- Ties a plane's wooden rear handle down to its iron body.
- Lower end: a blind M5 hole in the body, threaded 8.5 mm deep.
- Upper end: a nut with 9.5 mm of M5 thread, which seats in the handle 43 mm above the mouth of that hole. Some of its thread must stay free, to take up shrinkage of the wood.
- Between them is a straight 5.5 mm bore. The rod is put in after the handle is in place, and the only way to reach it is down the 9.2 mm hole for the nut.
- Tension: up to 400 N when the plane is pulled backward.
- 1,500 a year, indoor use.

At 400 N a 5 mm rod with an M5 thread carries only 28 MPa on its 14.2 mm² stress area, so mild steel wire is enough. It is cropped to length, chamfered and threaded 10 mm at both ends, with nothing to turn down.

The length is the sum of three parts: 7.2 mm in the body, 43 mm up to the nut's seat and 6.5 mm in the nut, 56.7 mm in all. The 7.2 mm is 1.4 diameters, a sound grip in cast iron, and stops short of the thread's end. The 6.5 mm leaves 3 mm of the nut's thread free for the wood to shrink.

Since the rod can only be driven from above, its top end has a screwdriver slot, 1 mm wide and 1.4 mm deep.

CAD program (FreeCAD, mm):

```python
"""Tote rod, upright; z = 0 is its lower end, 7.2 mm below the mouth of the body's hole."""

import FreeCAD as App
import Part
from FreeCAD import Vector

rod_d = 5
rod_grip = 7.2
tote_nut_seat = 43
barrel_grip = 6.5
rod_end = 0.5
drive_w = 1
drive_depth = 1.4
tote_rod_l = rod_grip + tote_nut_seat + barrel_grip

rod = Part.makeCylinder(rod_d / 2, tote_rod_l)
rod = rod.makeChamfer(rod_end, [e for e in rod.Edges if isinstance(e.Curve, Part.Circle)])

# it is driven home through the tote
slot = Part.makeBox(
    2 * rod_d,
    drive_w,
    drive_depth,
    Vector(-rod_d, -drive_w / 2, tote_rod_l - drive_depth),
)
rod = rod.cut(slot)

result = rod
Part.show(result)
```
